- Bumper round the foot of a racing quadcopter's motor. It meets gates and ground before the motor does, and may be sacrificed.
- Datum: motor axis at the arm's upper face; x points outward along the arm.
- It lies between the arm, 26 mm wide with a round end, and the motor's foot, 27.7 mm across.
- The motor's rotating bell is 27.9 mm across and starts 4 mm above the foot's underside.
- M3 x 8 screws come up through the 4 mm arm at 45° to it, on radii of 8 and 9.5 mm by turns, either way round. They must keep at least 2 mm of thread in the motor.
- The shaft end, with a 6 mm clip, reaches 2 mm below the foot.
- Three leads in a sleeve 7 mm wide leave toward -x at foot level.
- The propeller sweeps 16 mm above the foot's underside.
- Outdoors, 0 to 40 °C; 8,000 a year.

Screw length limits the floor: 8 - 4 - 1.5 leaves 2.5 mm of thread in the motor, so the floor is 1.5 mm. PA6 is tough enough for a bumper, and 8,000 a year pay for a mould.

The rim rises 10 mm from the arm. Its pocket has a radius of 14.8 mm at the floor, 0.85 mm clear of the bell. At 7 mm height the rim stands roughly 2.4 to 3.9 mm outside the bell, so a flat obstacle at that level meets plastic first.

Two horns run inward to x = -19.5 and shield the leads from the side. Between them the guard is open, and a 10.6 mm gap in the floor gives the leads room.

The pocket widens upward by 1.5° and the outside draws in. Everything therefore leaves a plain two-part mould, parted at the underside. Four radial slots take the screws either way round, and a 7.5 mm hole clears the clip.

The model, in CadQuery:

```python
"""Motor guard."""

from math import acos, atan2, cos, degrees, hypot, radians, sin, tan
import cadquery as cq

M3_CLEAR = 3.2
FOOT_RADII, FOOT_CLEAR_D = (8, 9.5), 7.5  # 22xx motor foot, M3 at 16 and 19
GUARD_FLOOR_T, GUARD_BORE_R, GUARD_DRAFT, GUARD_GAP_W, GUARD_GAP_X = 1.5, 14.8, 1.5, 10.6, -11  # the M3 x 8 motor screws pass through arm and floor
GUARD_TIP, GUARD_HORN_X = (-19.5, 9.2), (-21, -16, -12, -8)
GUARD_RIM = [(107, 16.8), (92, 17.3), (76, 17.6), (57, 17.4), (38, 18.1), (19, 17.2), (0, 18.3)]  # angle, radius: the rim is scalloped
GUARD_LEVELS = [(0, 0, (11.2, 13.5, 14.7, 15.4)), (3.5, 0.15, (9.8, 12.9, 14.4, 15.2)), (7, 0.45, (6.3, 10.7, 13.2, 14.7)), (10, 1.2, (2, 6.8, 10.3, 13.1))]


def polar(radius, angle):
    return radius * cos(radians(angle)), radius * sin(radians(angle))


def foot_slots(depth):
    """Four slots for either motor foot, and room for the shaft's clip."""
    return (
        cq.Workplane("XY")
        .circle(FOOT_CLEAR_D / 2)
        .polarArray(sum(FOOT_RADII) / 2, 45, 360, 4)
        .slot2D(FOOT_RADII[1] - FOOT_RADII[0] + M3_CLEAR, M3_CLEAR)
        .extrude(depth)
    )


height, (tip_x, tip_y) = GUARD_LEVELS[-1][0], GUARD_TIP
tangent = degrees(atan2(tip_y, tip_x) - acos(GUARD_BORE_R / hypot(tip_x, tip_y)))
reach = (cq.Vector(*GUARD_TIP) - cq.Vector(*polar(GUARD_BORE_R, tangent))) * 1.3

# for the motor, open toward the body
outlines = []
for rise in (0, height):
    radius = GUARD_BORE_R + rise * tan(radians(GUARD_DRAFT))
    root = cq.Vector(*polar(radius, tangent))
    mouth = root + reach
    outlines.append(
        cq.Workplane("XY", origin=(0, 0, GUARD_FLOOR_T + rise))
        .moveTo(root.x, root.y)
        .threePointArc((radius, 0), (root.x, -root.y))
        .lineTo(mouth.x, -mouth.y)
        .lineTo(mouth.x, mouth.y)
        .close()
        .val()
    )
room = cq.Workplane(obj=cq.Solid.makeLoft(outlines, True)).faces("<Z").edges().fillet(0.7)

rims = []
for z, inset, widths in GUARD_LEVELS:
    half = [*zip(GUARD_HORN_X, widths), *[polar(radius - inset, angle) for angle, radius in GUARD_RIM]]
    rims.append(
        cq.Workplane("XY", origin=(0, 0, z))
        .spline([*half, *[(x, -y) for x, y in half[-2::-1]]])
        .close()
        .val()
    )

# the horns end in a drafted plane
tip_plane = cq.Plane(origin=(tip_x, 0, 0), xDir=(0, 1, 0), normal=(1, 0, -sin(radians(GUARD_DRAFT))))
beyond_tips = cq.Workplane(tip_plane).rect(60, 60).extrude(-10)

gap = (
    cq.Workplane("XY")
    .box(20, GUARD_GAP_W, GUARD_FLOOR_T, centered=(True, True, False))
    .edges("|Z")
    .fillet(2)
    .translate((GUARD_GAP_X - 10, 0, 0))
)

guard = (
    cq.Workplane(obj=cq.Solid.makeLoft(rims))
    .cut(room)
    .cut(beyond_tips)
    .cut(gap)
    .cut(foot_slots(GUARD_FLOOR_T))
)

result = guard
```
